A robot's tool holds on to an overhead wire with jaws. This part is the fixed jaw, and it guides the moving one. Heights are from the tool frame's top; y runs backward from the wire's axis.

- Wire: axis at 98 mm height.
- Fixed pad with shim: 60 × 32 mm and 9 mm thick together, centred on the wire; its back is 13 mm in front of the wire's axis. Two M4 screws, 40 mm apart, 11 mm below the axis.
- Moving jaw: 26 mm thick, from y = 12 mm when it grips; opens 16.5 mm further. It slides on two 10 mm rods, 90 mm long and 44 mm apart, at 38 mm height.
- Cylinder: on the front, axis at 30 mm, four M4 at 64 × 40 mm; its 12 mm rod pulls the jaw with 450 N at most, by an M5 × 30 cap screw that goes in from behind the jaw.
- Frame screws: M5 from below, 40 mm apart, at y = −19 and +62 mm.
- Rain; 80 a year.

The rods must be parallel to each other and square to the pad, so one piece holds all three: a U, milled from a 6061 block 76 mm wide.

The front wall is the fixed jaw, 12 mm thick and 114 mm high, level with the pad's top. The full pull at the wire's height bends it most where the holes for rods and cylinder overlap in height and leave 50 mm of width: 450 × 63 / (50 × 12² / 6) = 24 MPa.

The rear wall only carries the rods' ends, so it stops at 52 mm. It stands 1.5 mm behind the fully open jaw. The rods' bores are reamed through both walls in one pass, and set screws from the rear wall's top lock them.

An 8 mm floor joins the walls, with 10.5 mm radii in the corners that a stout cutter leaves by itself. The frame screws go up into the walls, where their threads find 10 mm of depth. A 14 mm hole through both walls lets the cylinder's rod in at the front, and the jaw's M5 screw with its key at the rear.

The model, in CadQuery:

```python
"""Gripper body. Here z = 0 lies 62 mm above the tool frame's top, and y = 0 lies 148 mm behind the wire's axis."""

from math import radians, tan
import cadquery as cq

PITCH = {2.5: 0.45, 3: 0.5, 4: 0.7, 5: 0.8, 6: 1, 8: 1.25, 10: 1.5, 12: 1.75}
TAP_DRILL = {2.5: 2.05, 3: 2.5, 4: 3.3, 5: 4.2, 6: 5, 8: 6.8, 10: 8.5, 12: 10.2}
CLEARANCE = {2.5: 2.9, 3: 3.4, 4: 4.5, 5: 5.5, 6: 6.6, 8: 9, 10: 11, 12: 13.5}
DRILL_POINT = 118
WIRE_Z = 36
PLATE_Z = -62
GRIPPER_W = 76
GRIPPER_FRONT = -173
GRIPPER_REAR = -80
GRIPPER_TOP = 52
GRIPPER_WALL, GRIPPER_FLOOR = 12, 8
ROD_D = 10
ROD_X = 22
ROD_Z = -24
CYLINDER_Z = -32
PAD_SCREW_Z = WIRE_Z - 11
REAR_WALL_TOP = ROD_Z + 14


def tapped(places, m, thread):
    """Tapped holes; a blind one is drilled three pitches deeper than its thread."""
    r = TAP_DRILL[m] / 2
    depth = thread + 3 * PITCH[m]
    tip = depth + r / tan(radians(DRILL_POINT / 2))
    hole = (
        cq.Workplane("XZ")
        .polyline([(0, 0), (m / 2, 0), (m / 2, -thread), (r, -thread), (r, -depth), (0, -tip)])
        .close()
        .revolve(360, (0, 0, 0), (0, 1, 0))
        .val()
    )
    return places.eachpoint(lambda place: hole.moved(place), useLocalCoordinates=True)


def gripper_profile():
    """A U whose tall front wall is the fixed jaw."""
    floor, front, rear = PLATE_Z + GRIPPER_FLOOR, GRIPPER_FRONT + GRIPPER_WALL, GRIPPER_REAR - GRIPPER_WALL
    return [(GRIPPER_FRONT, PLATE_Z), (GRIPPER_REAR, PLATE_Z), (GRIPPER_REAR, REAR_WALL_TOP), (rear, REAR_WALL_TOP),
            (rear, floor), (front, floor), (front, GRIPPER_TOP), (GRIPPER_FRONT, GRIPPER_TOP)]


body = cq.Workplane("YZ").polyline(gripper_profile()).close().extrude(GRIPPER_W / 2, both=True)
body = body.faces("+Z").faces("<Z").edges("|X").fillet(10.5)
body = body.faces("+Z").faces(">Y").edges("|X").fillet(3)
body = body.faces(">Z").edges("<Y").fillet(4)

# Rods, middle bore and pad screws, from the front
front_face = cq.Workplane("XZ", origin=(0, GRIPPER_FRONT, 0))
body = (
    body.copyWorkplane(front_face)
    .pushPoints([(-ROD_X, ROD_Z), (ROD_X, ROD_Z)])
    .hole(ROD_D)
    .copyWorkplane(front_face)
    .pushPoints([(0, CYLINDER_Z)])
    .hole(14)
    .copyWorkplane(front_face)
    .pushPoints([(-20, PAD_SCREW_Z), (20, PAD_SCREW_Z)])
    .hole(CLEARANCE[4], GRIPPER_WALL)
)

# Cylinder screws
cylinder_places = cq.Workplane("XZ", origin=(0, GRIPPER_FRONT, CYLINDER_Z)).rarray(64, 40, 2, 2)
body = body.cut(tapped(cylinder_places, 4, 7.5))

# Feet, from below
underside = cq.Plane(origin=(0, (GRIPPER_FRONT + GRIPPER_REAR) / 2, PLATE_Z), xDir=(1, 0, 0), normal=(0, 0, -1))
gripper_feet = cq.Workplane(underside).rarray(40, GRIPPER_REAR - GRIPPER_FRONT - GRIPPER_WALL, 2, 2)
body = body.cut(tapped(gripper_feet, 5, 10))

# Rod locks, from the rear wall's top into the rod holes
rod_lock_y = GRIPPER_REAR - GRIPPER_WALL / 2
body = (
    body.copyWorkplane(cq.Workplane("XY", origin=(0, 0, REAR_WALL_TOP)))
    .pushPoints([(-ROD_X, rod_lock_y), (ROD_X, rod_lock_y)])
    .hole(4, REAR_WALL_TOP - ROD_Z - ROD_D / 2 + 1)
)

result = body
```
